Design the sealing body of a vacuum cup that lifts smooth panels. It encloses an aluminium disc and must not come off it. Heights are from the disc's upper face.

**Neighbours**
- Disc: 94.5 mm across, 7.7 mm thick, with an undercut groove round its side, starting at -4.7 mm and 1.7 mm deep, and an undercut recess underneath, 24 mm across and 1.7 mm deep.
- Stud through the disc's centre: 16.8 mm neck; above it a hexagon, 19 mm across flats, whose underside sits at +0.95 mm and must seal against this part.
- A riveting tool reaches the recess floor from below and needs a 20 mm opening.

**Duty**
- Hold 700 N at -0.7 bar.
- Take up 5 mm of height and 2° of tilt.
- Enclose at most 80 cm³.
- Keep air flowing to a 7 mm central bore while gripping.
- Clear area on the work: 145 mm across.
- -30 to +180 °C.

Yearly need: 3,000.

Holding 700 N at -0.7 bar takes a sealed circle of 113 mm. I make the lip 125 mm, because suction draws the seal inward. The temperature range points to silicone, 60 Shore A, compression moulded round the primed disc so that it fills both undercuts.

The lip tapers from about 5 mm at the root to 1.5 mm near the rim, where a 1.5 mm bead keeps the seal outside. The ceiling lies 7.6 mm above the free lip, which encloses about 71 cm³. Three ring-shaped ribs stop the work after 6 mm of travel. Six channels across them open 48 mm² before the load squeezes the ribs, against the bore's 38 mm².

The skin is 1.2 mm above the disc and 1 mm below. The hexagon squeezes the upper one by 0.25 mm round a 17 mm hole. The mouth below is 20 mm for the tool. Six 5 mm holes in the lower skin are left by the pins that carry the disc in the mould. The side wall has 1° of draft. Holding force needs a pull test.

CAD program (build123d, mm):

```python
"""Cup body. Silicone body and lip, moulded round the disc before the stud goes in.

The free lip is on z = 0, and the disc's upper face at z = 16.3. The disc is first drawn with that face on z = 0.
"""

from math import radians, tan
from build123d import *

LIP_D = 125
RIM_H = 1.6
SEAL_LAND = 1.5  # foot of the sealing bead under the rim, which seals on its inner edge
BEAD_W = 2  # at its root; the bead keeps the seal out at the rim while the load pulls on the lip
BEAD_H = 1.5
BEAD_ROOT_R = 2  # the lip bends here
BODY_D = 102
BODY_TOP = 17.5
BODY_EDGE_R = 1
BODY_DRAFT = 1  # for the mould
ROOT_Z = 10.8  # where the lip's upper face meets the side wall
ROOT_R = 2.5
STROKE = 6  # rated travel of the lip, after which the work meets the support ribs
TOP_SKIN = 1.2  # silicone above the disc
UNDER_SKIN = 1  # silicone below the disc
CEILING_D = 90  # a thick lip root keeps the seal wide under vacuum; the cup encloses about 71 cm3
CEILING_R = 3
LAND_D = 17  # bare metal under the hexagon, on which the stud seats
MOUTH_D = 20  # opening in the silicone under the stud, with room for the riveting tool
RIB_RADII = (15, 28, 41)  # support ribs against slip
RIB_W = 3  # at the root
RIB_DRAFT = 20
CHANNELS = 6  # radial air channels through the ribs
CHANNEL_W = 5
SUPPORT_D = 5  # prints of the pins that carry the disc in the mould, one in each channel
SUPPORT_CIRCLE = 72
DISC_D = 94.5
PLATE_T = 8  # stock plate; the upper face stays as rolled
SKIM = 0.3  # off the underside, so that the plate's tolerance does not reach the mould
DISC_EDGE_R = 0.4  # so that no edge tears the silicone
FOOT_H = 3  # dovetail foot round the rim, which keys the lip's root and the lower skin
FOOT_R = 1
FOOT_NECK_H = 0.6  # straight root of the dovetail
RECESS_D = 24  # dovetail recess, which keys the silicone round the mouth
KEY_ANGLE = 35  # of both dovetails, from the axis
KEY_R = 0.4
SEAT_D = 14  # bored H7
SEAT_L = 6  # upper face to the floor of the recess
SEAT_LEAD = 0.8
CONE_ANGLE = 30  # of the seat's lead-in and of the rivet's countersink, from the axis
RIVET_Z = -4.9  # +-0.05 on disc and stud; where the countersink begins
DISC_T = PLATE_T - SKIM
DISC_TOP = BODY_TOP - TOP_SKIN
CEILING_Z = DISC_TOP - DISC_T - UNDER_SKIN
FOOT_NECK_D = DISC_D - 2 * (FOOT_H - FOOT_NECK_H) * tan(radians(KEY_ANGLE))
RECESS_H = DISC_T - SEAT_L
RECESS_FLOOR_D = RECESS_D + 2 * RECESS_H * tan(radians(KEY_ANGLE))
SEAT_LEAD_D = SEAT_D + 2 * SEAT_LEAD * tan(radians(CONE_ANGLE))
COUNTERSINK_D = SEAT_D + 2 * (SEAT_L + RIVET_Z) * tan(radians(CONE_ANGLE))


def corner(sketch, r, z):
    """The corner of a half section that lies nearest to (r, z)."""
    return sketch.vertices().sort_by_distance((r, z, 0))[0]


def make_backing_disc():
    """Rigid disc, keyed and primed for the silicone, that carries the load to the stud."""
    with BuildPart() as disc:
        # Plate with a dovetail foot and a dovetail recess underneath
        with BuildSketch(Plane.XZ) as section:
            Polygon(
                (0, 0),
                (0, -SEAT_L),
                (RECESS_FLOOR_D / 2, -SEAT_L),
                (RECESS_D / 2, -DISC_T),
                (DISC_D / 2, -DISC_T),
                (FOOT_NECK_D / 2, FOOT_H - FOOT_NECK_H - DISC_T),
                (FOOT_NECK_D / 2, FOOT_H - DISC_T),
                (DISC_D / 2, FOOT_H - DISC_T),
                (DISC_D / 2, 0),
                align=None,
            )
            fillet([corner(section, DISC_D / 2, z) for z in (0, FOOT_H - DISC_T)], DISC_EDGE_R)
            fillet(corner(section, DISC_D / 2, -DISC_T), FOOT_R)
            fillet([corner(section, RECESS_D / 2, -DISC_T), corner(section, RECESS_FLOOR_D / 2, -SEAT_L)], KEY_R)
        revolve(axis=Axis.Z)

        # Seat for the spigot, with a lead-in above and the rivet's countersink below
        with BuildSketch(Plane.XZ):
            Polygon(
                (0, 0),
                (0, -SEAT_L),
                (COUNTERSINK_D / 2, -SEAT_L),
                (SEAT_D / 2, RIVET_Z),
                (SEAT_D / 2, -SEAT_LEAD),
                (SEAT_LEAD_D / 2, 0),
                align=None,
            )
        revolve(axis=Axis.Z, mode=Mode.SUBTRACT)
    return disc.part


def make_cup_skin():
    """Outer shape of the silicone, which the mould's two halves form."""
    with BuildPart() as skin:
        # Raised body and conical lip with its sealing bead
        top_r = BODY_D / 2 - (BODY_TOP - ROOT_Z) * tan(radians(BODY_DRAFT))
        with BuildSketch(Plane.XZ) as section:
            Polygon(
                (0, CEILING_Z),
                (CEILING_D / 2, CEILING_Z),
                (LIP_D / 2 - BEAD_W, BEAD_H),
                (LIP_D / 2 - SEAL_LAND, 0),
                (LIP_D / 2, 0),
                (LIP_D / 2, RIM_H),
                (BODY_D / 2, ROOT_Z),
                (top_r, BODY_TOP),
                (0, BODY_TOP),
                align=None,
            )
            fillet(corner(section, top_r, BODY_TOP), BODY_EDGE_R)
            fillet(corner(section, BODY_D / 2, ROOT_Z), ROOT_R)
            fillet(corner(section, CEILING_D / 2, CEILING_Z), CEILING_R)
            fillet(corner(section, LIP_D / 2 - BEAD_W, BEAD_H), BEAD_ROOT_R)
        revolve(axis=Axis.Z)

        # Support ribs, broken by channels that lead the air to the bore
        with BuildPart():
            with BuildSketch(Plane.XZ):
                with Locations(*[(r, CEILING_Z) for r in RIB_RADII]):
                    Trapezoid(RIB_W, CEILING_Z - STROKE, 90 - RIB_DRAFT, rotation=180, align=(Align.CENTER, Align.MIN))
            revolve(axis=Axis.Z)
            with BuildSketch():
                with PolarLocations(0, CHANNELS):
                    Rectangle(BODY_D / 2, CHANNEL_W, align=(Align.MIN, Align.CENTER))
            extrude(amount=CEILING_Z, mode=Mode.SUBTRACT)

        # Mouth of the air passage, up to the floor of the disc's recess, and the opening for the stud
        with BuildSketch(Plane.XY.offset(CEILING_Z)):
            Circle(MOUTH_D / 2)
        extrude(amount=UNDER_SKIN + RECESS_H, mode=Mode.SUBTRACT)
        Hole(LAND_D / 2)

        # Prints of the support pins
        with BuildSketch(Plane.XY.offset(CEILING_Z)):
            with PolarLocations(SUPPORT_CIRCLE / 2, CHANNELS):
                Circle(SUPPORT_D / 2)
        extrude(amount=UNDER_SKIN, mode=Mode.SUBTRACT)
    return skin.part


skin, disc = make_cup_skin(), make_backing_disc()
with BuildPart() as cup:
    add(skin)
    with Locations((0, 0, DISC_TOP)):
        add(disc, mode=Mode.SUBTRACT)

result = cup.part
```
